In a robot's elbow, a belt from a 24-tooth motor pulley, whose one flange is on the outer side, must turn the hollow input shaft of a reducer at two thirds of the motor's speed, up to 2,640 rpm and 2.8 N m. The shaft is 38 mm across, stands 24 mm clear of the reducer and has six M3 threads on a 33.5 mm circle in its end face; measured outward from that face, the 9 mm wide HTD 5M belt runs from 29.5 to 38.5 mm. A 27 mm cable tube passes through the middle without touching, the housing wall round the shaft has a 62 mm hole, and the belt is put on from the outer end; 400 are needed a year.

Two thirds of the speed from 24 teeth means 36 teeth. The belt runs well beyond the end of the shaft, so its pull tries to tip the pulley. I therefore give it a skirt that reaches 22 mm over the shaft, 50 mm outside, which passes the housing's hole with 6 mm to spare all round.

A 6 mm web rests on the shaft's end, and six M3 screws draw it tight. The outer end is bored to 41 mm, so that the screw heads, 39 mm across their circle, can be reached. The web's 28 mm hole leaves 0.5 mm round the cable tube.

Only the inner side of the teeth has a flange. The outer side is open, so the belt slides on; the motor pulley's flange keeps it from running off there. The body is turned from 6061-T6, which keeps the rotating mass low, and the tooth grooves are milled.

The model, in CadQuery:

```python
"""J4 pulley. z = 0 is the open end of the skirt, and z points outward; the end face of the input shaft is at z = 22."""

import math
import cadquery as cq

CLEARANCE = {3: 3.4}

J4_INPUT_X = -126
J4_INPUT = 38
J4_INPUT_BOLTS = (33.5, 6)
BELT_PITCH = 5
PITCH_DROP = 0.57
GROOVE_W = 3.2
GROOVE_DEPTH = 2.1
LARGE_TEETH = 36
PULLEY_FACE = 12
PULLEY_RIM = 2
RIM_RISE = 1.7
J4_PULLEY_L, J4_HUB, J4_PULLEY_X, J4_WEB, J4_CUP = 62, 50, -148, 6, 41
TUBE_D = 27


def pulley_r(teeth):
    return teeth * BELT_PITCH / (2 * math.pi) - PITCH_DROP


def grooves(teeth, top):
    """The round-bottomed grooves of an HTD pulley, down to its rim."""
    return (
        cq.Workplane("XY", origin=(0, 0, top))
        .polarArray(pulley_r(teeth) - GROOVE_DEPTH + GROOVE_W / 2 + 2, 0, 360, teeth)
        .slot2D(4 + GROOVE_W, GROOVE_W)
        .extrude(-PULLEY_FACE)
    )


PULLEY_L = PULLEY_RIM + PULLEY_FACE
J4_RIM_Z, J4_SOCKET = J4_PULLEY_L - PULLEY_L, J4_INPUT_X - J4_PULLEY_X
J4_PULLEY = [(J4_INPUT / 2 + 0.5, 0), (J4_HUB / 2 - 0.5, 0), (J4_HUB / 2, 0.5), (J4_HUB / 2, J4_RIM_Z), (pulley_r(LARGE_TEETH) + RIM_RISE, J4_RIM_Z),
             (pulley_r(LARGE_TEETH) + RIM_RISE, J4_RIM_Z + PULLEY_RIM), (pulley_r(LARGE_TEETH), J4_RIM_Z + PULLEY_RIM), (pulley_r(LARGE_TEETH), J4_PULLEY_L),
             (J4_CUP / 2 + 0.5, J4_PULLEY_L), (J4_CUP / 2, J4_PULLEY_L - 0.5), (J4_CUP / 2, J4_SOCKET + J4_WEB), (TUBE_D / 2 + 0.5, J4_SOCKET + J4_WEB),
             (TUBE_D / 2 + 0.5, J4_SOCKET), (J4_INPUT / 2, J4_SOCKET), (J4_INPUT / 2, 0.5)]

# they draw the web onto the end of the input shaft
bolt_circle, bolt_count = J4_INPUT_BOLTS
J4_PULLEY_BOLTS = (
    cq.Workplane("XY", origin=(0, 0, J4_SOCKET + J4_WEB))
    .polarArray(bolt_circle / 2, 0, 360, bolt_count)
    .circle(CLEARANCE[3] / 2)
    .extrude(-J4_WEB)
)

result = (
    cq.Workplane("XZ")
    .polyline(J4_PULLEY)
    .close()
    .revolve(360, (0, 0, 0), (0, 1, 0))
    .cut(grooves(LARGE_TEETH, J4_PULLEY_L))
    .cut(J4_PULLEY_BOLTS)
)
```
